Steam from a boiling kettle meets this plate first: it forms the jet that sounds the whistle in the spout's cap. Heights are from the cap's flat sealing face, on the whistle's axis. The plate sits in a recess 31 mm across, against a shoulder 1.6 mm up, where six lugs, each 0.5 mm thick, are bent under its edge and must end at least 0.5 mm above the face; the chamber over it is 27.8 mm across, and the cap's own 5.5 mm hole begins 5.7 mm up. The two holes must be in line and 5 to 9 mm apart, the plate's being the slightly larger, and anything below the face has to enter a 34 mm spout mouth as the cap swings shut. It bears 3 kPa at 100 °C; 60,000 are made yearly.

A flat plate against the shoulder would leave only 4.1 mm between the holes. So the plate is a shallow cup that dips 4 mm below the sealing face, into the spout's mouth, with 3.1 mm free all round. Its floor alone would put the holes 9.2 mm apart, slightly too far, so the middle is raised by 1.5 mm. That makes 7.7 mm. The jet hole is 6.5 mm.

Shoulder and lugs leave 0.6 mm for the rim, hence 0.5 mm sheet. The rim is 30.7 mm across, a loose fit in the recess. Even 3 kPa over the whole plate is only 2.2 N, and it presses the rim against the shoulder, not the lugs.

Aluminium 3003 is soft enough to draw the cup in one stroke. The wall leans outward by 0.5 mm and every bend is rounded, so the punch comes away cleanly. Blanking, trimming and piercing complete it.

CAD program (FreeCAD, mm):

```python
"""Whistle plate."""

import math

import FreeCAD as App
import Part
from FreeCAD import Vector

WHISTLE_D = 5.5
JET_D = 6.5
PLATE_T, PLATE_R, PLATE_DROP, PLATE_TAPER = 0.5, 13.9, 4, 0.5
PLATE_RIM, PLATE_SEAT, PLATE_FIT, PLATE_DISH = 15.5, 1.6, 0.3, 1.5


def plate_line(start, end):
    """Middle of the plate's sheet: a cup that dips into the spout's mouth, dished toward its hole.

    Gives (point, normal) pairs: the start, three along the arc of each bend, and the end.
    """
    floor, rim, wall = PLATE_T / 2 - PLATE_DROP, PLATE_SEAT - PLATE_T / 2, PLATE_R - PLATE_T / 2
    corners = [Vector(x, y, 0) for x, y in [
        (start, floor + PLATE_DISH), (WHISTLE_D, floor + PLATE_DISH), (1.5 * JET_D, floor),
        (wall - PLATE_TAPER, floor), (wall, rim), (end, rim),
    ]]
    radii = [share * PLATE_T for share in (6, 6, 4, 2.5)]
    runs = [(b - a).normalize() for a, b in zip(corners, corners[1:])]
    normals = [Vector(-run.y, run.x, 0) for run in runs]

    line = [(corners[0], normals[0])]
    for i, radius in enumerate(radii):
        corner, before, after = corners[i + 1], runs[i], runs[i + 1]
        setback = radius * math.tan(before.getAngle(after) / 2)
        turn = math.copysign(radius, before.cross(after).z)
        middle = (normals[i] + normals[i + 1]).normalize()
        first = corner - before * setback
        center = first + normals[i] * turn
        line += [
            (first, normals[i]),
            (center - middle * turn, middle),
            (corner + after * setback, normals[i + 1]),
        ]
    return line + [(corners[-1], normals[-1])]


def draw_side(points):
    """Straight runs joined by the arcs of the bends."""
    edges = []
    for i in range(1, len(points) - 1, 3):
        edges.append(Part.LineSegment(points[i - 1], points[i]).toShape())
        edges.append(Part.Arc(points[i], points[i + 1], points[i + 2]).toShape())
    return edges + [Part.LineSegment(points[-2], points[-1]).toShape()]


line = plate_line(JET_D / 2, PLATE_RIM - PLATE_FIT / 2)
top = [Vector(p.x + n.x * PLATE_T / 2, 0, p.y + n.y * PLATE_T / 2) for p, n in line]
bottom = [Vector(p.x - n.x * PLATE_T / 2, 0, p.y - n.y * PLATE_T / 2) for p, n in reversed(line)]

profile = draw_side(top) + [Part.LineSegment(top[-1], bottom[0]).toShape()]
profile += draw_side(bottom) + [Part.LineSegment(bottom[-1], top[0]).toShape()]
plate = Part.Face(Part.Wire(profile)).revolve(Vector(0, 0, 0), Vector(0, 0, 1), 360)

result = plate
Part.show(result)
```
